A large acrylic canopy on a one-seat drone tips forward about a hinge at the nose, and it needs a stiff member inside to carry its fittings. Measure aft from the hinge axis and sideways from the centre line. The member lies level, 110 mm above the hinge when shut, and follows the canopy's inside, whose surface is supplied.

Two hinge legs, 6.35 mm thick, join it near ±63 mm. Gas-spring brackets have M5 threads at 264 and 286 mm, ±255 mm. Latch blocks have them at 1,068 and 1,102 mm, ±419 mm. A 4 mm pull cord passes at 1,005 mm, 410 mm to port. Each spring pushes with up to 205 N, and the cord pulls with 100 N. Leave 780 mm clear across at the latches for the passenger. Temperatures run from 0 to 40 °C. Sixty a year.

All the fittings lie on one level, so the rim can be a flat plate, laser cut with no forming tool. I use 4.76 mm 6061, to which the hinge legs can be welded. It is powder coated afterwards.

The plan is a horseshoe, open at the rear for the passenger. The front band is about 85 mm deep, where the hinge legs join. At the latches the sides narrow to about 40 mm, which leaves 800 mm clear between them. The inner corners of their rear ends swing down beside the passenger's arms, where square ones could gouge, so both are rounded to 10 mm.

The outer edge stops 3 mm short of the acrylic, for a bead of elastic adhesive. Acrylic expands by nearly 50 millionths per kelvin more than aluminium. Over 1.1 m and 40 K that is about 2 mm, which a rigid joint would force into the canopy.

Nine 5.5 mm holes take the eight M5 screws and the cord, which is knotted above the plate.

CAD program (OpenSCAD, mm):

```openscad
// Canopy rim. x runs aft and port is -y; the underside is z = 0, and the hinge axis lies at x = -1325, z = -110.

$fn = 96;
eps = 0.01;

SIDES = [-1, 1];  // port, starboard

// x, half width, keel, beam, crown, fullness above and below
HULL = [
    [-1375, 0, 630, 630, 630, 0, 0],
    [-1375, 165, 590, 630, 680, -0.05, -0.1],
    [-1230, 305, 415, 630, 860, -0.05, -0.05],
    [-900, 440, 305, 630, 1068, 0, 0.05],
    [-450, 462, 210, 640, 1372, 0.05, 0.1],
    [0, 445, 245, 690, 1440, -0.08, 0.15],
    [380, 418, 285, 800, 1456, -0.02, 0.2],
    [760, 372, 355, 930, 1390, 0.05, 0.1],
    [1100, 325, 575, 1080, 1325, 0.1, 0.1],
    [1400, 265, 850, 1140, 1300, 0.1, 0.1],  // the tail from here on
    [1590, 130, 1080, 1180, 1260, 0, 0],
    [1590, 0, 1180, 1180, 1180, 0, 0],
];
HULL_ROWS = concat([2 * HULL[0] - HULL[1]], HULL, [2 * HULL[11] - HULL[10]]);
SEAL_GAP = 4.7;
PLATE_T = 3.04;
RAIL_Y = 200;
TUBE = 25.4;
RIM_Z = 800;
RIM_T = 4.76;
RIM_Y = 400;
RIM_END = -165;
RIM_BEAD = 3;
BRACKET_SCREWS = [for (x = [-11, 11]) [x, 19]];
STRUT_HEAD_X = -1050;
STRUT_BOSS_H = 12;
STRUT_Y = RAIL_Y + TUBE / 2 + PLATE_T + STRUT_BOSS_H;
PIVOT_L = 8;
LATCH_X = -240;
LATCH_SCREWS = [for (x = [-17, 17]) [x, 19]];
REEL = [-320, -410];
SCREW_D = 5.5;

function unit(v) = v / norm(v);

// The points of an arc of the given radius that rounds corner b between a and c.
function rounded(a, b, c, radius, steps = 24) =
    let (
        u = unit(a - b),
        v = unit(c - b),
        half = acos(u * v) / 2,
        centre = b + unit(u + v) * radius / sin(half),
        from = b + u * radius / tan(half) - centre,
        start = atan2(from.y, from.x),
        sweep = (180 - 2 * half) * sign(cross(-u, v))
    )
    [for (i = [0:steps]) centre + radius * [cos(start + sweep * i / steps), sin(start + sweep * i / steps)]];

function xy(c) = [c.x, c.y];

// An outline through corners [x, y] or [x, y, radius].
module outline(corners) {
    n = len(corners);
    polygon([
        for (i = [0:n - 1])
            let (c = corners[i])
            each len(c) == 3
                ? rounded(xy(corners[(i + n - 1) % n]), xy(c), xy(corners[(i + 1) % n]), c[2])
                : [c]
    ]);
}

// The corners of one half, and their mirror images across the x axis.
function both_sides(half) = concat(half, [
    for (i = [len(half) - 1:-1:0])
        let (c = half[i])
        len(c) == 3 ? [c.x, -c.y, c[2]] : [c.x, -c.y]
]);

// The hull's surface, s rows from the nose and at an angle round its section.
function skin_point(s, turn) =
    let (
        row = floor(s),
        f = s - row,
        weights = [pow(1 - f, 3), 3 * pow(f, 3) - 6 * f * f + 4, -3 * pow(f, 3) + 3 * f * f + 3 * f + 1, pow(f, 3)],
        h = weights * [for (i = [0:3]) HULL_ROWS[row + i]] / 6,
        keel = h[2],
        beam = h[3],
        crown = h[4],
        above = h[5],
        below = h[6],
        rise = sin(turn),
        skew = (keel + crown - 2 * beam) / (crown - keel),
        full = 1 + rise * rise * (above + below + (above - below) * rise) / 2
    )
    [h[0], h[1] * cos(turn) * full, (keel + crown + (crown - keel) * (rise - skew) / (1 - skew * rise)) / 2];

// A point of the hull, moved out along its normal.
function skin(s, turn, proud, step = 0.001) =
    skin_point(s, turn) + proud * unit(cross(
        skin_point(s, turn + 1) - skin_point(s, turn - 1),
        skin_point(s + step, turn) - skin_point(s - step, turn)
    ));

// The point at height z on the line along the front hull at one angle, found by halving.
function skin_at_height(z, turn, proud, low = 1, high = 5, steps = 22) =
    let (s = (low + high) / 2, p = skin(s, turn, proud))
    steps == 0 ? xy(p)
    : p.z < z ? skin_at_height(z, turn, proud, s, high, steps - 1)
    : skin_at_height(z, turn, proud, low, s, steps - 1);

module rim_edge() {
    polygon([for (turn = [11:0.25:169]) skin_at_height(RIM_Z + RIM_T, turn, SEAL_GAP - RIM_BEAD)]);
}

RIM_SCREWS = concat(
    [for (side = SIDES, p = BRACKET_SCREWS) [STRUT_HEAD_X + p.x, side * (STRUT_Y + PIVOT_L + p.y)]],
    [for (side = SIDES, p = LATCH_SCREWS) [LATCH_X + p.x, side * (RIM_Y + p.y)]]
);

module inside() {
    // the rear corners are round, for the passenger's arms
    outline(both_sides([
        [-1180, 160, 80],
        [-1085, 230, 80],
        [-1010, 238, 80],
        [-840, 360, 300],
        [-480, RIM_Y, 600],
        [RIM_END, RIM_Y, 10],
        [RIM_END, 500],
        [1600, 500],
    ]));
}

difference() {
    linear_extrude(RIM_T)
        difference() {
            rim_edge();
            inside();
        }
    for (p = concat(RIM_SCREWS, [REEL]))
        translate([p.x, p.y, -eps])
            cylinder(d = SCREW_D, h = RIM_T + 2 * eps);
}
```
